A delivery pipe of 70 mm diameter runs across the front of a dredging head. A guard is to stand ahead of it, so that a branch or pipe hanging at that height meets the guard first. You design the two short arms that carry the guard's cross bar, 120 a year.

Datum: the pipe's axis. Each arm points straight ahead. Its centre line is 20 mm inboard of an upright end plate, which at the height of that line reaches 48 ahead of the datum, and farther lower down. The bar is 16 mm round, runs between the arms 95 ahead of the datum and is welded to their inner sides.

If the machine drives into something solid, its tracks push with 9.8 kN, half on each arm. Allow also 1 kN sideways at the tip. The head works under water.

A tube suits a knock from any side. I take 35 × 3 in S235: at 20 from the end plate it still leaves 2.5 mm beside it.

Head on, 4.9 kN on 302 mm² is only 16 MPa. The sideways knock matters more. The arm stands 105 out from the pipe, so 1 kN gives 105 kN mm at the root, and with 2,225 mm³ that is 47 MPa.

The root is coped to the pipe's 70 diameter, so the weld closes on the curve all round without filling gaps. The arm must be welded on before the end plate, as no torch gets into 2.5 mm. On that side the bead is ground back to 2 mm beside the tube, or the plate won't seat. Even with 2 mm all round, 1.4 in the throat, the weld has 1,347 mm³ and the sideways knock gives 78 MPa, which it bears easily. The bar meets the tube 60 out from the pipe, and the last 45 mm stands beyond it.

The piece is sawn from stock tube, coped on the mill and tumbled, then painted with the head. Left and right are the same.

CAD program (CadQuery, mm):

```python
"""Guard stub, drawn upright: the origin is on the pipe's axis, x runs along the pipe and z points ahead."""

import cadquery as cq

PIPE_D = 70
GUARD_D = 35
GUARD_WALL = 3
GUARD_L = 105

guard = (
    cq.Workplane("XY")
    .workplane(offset=PIPE_D / 2 - 10)
    .circle(GUARD_D / 2)
    .circle(GUARD_D / 2 - GUARD_WALL)
    .extrude(GUARD_L + 10)
)
pipe = cq.Workplane("YZ").circle(PIPE_D / 2).extrude(GUARD_D, both=True)

result = guard.cut(pipe)
```
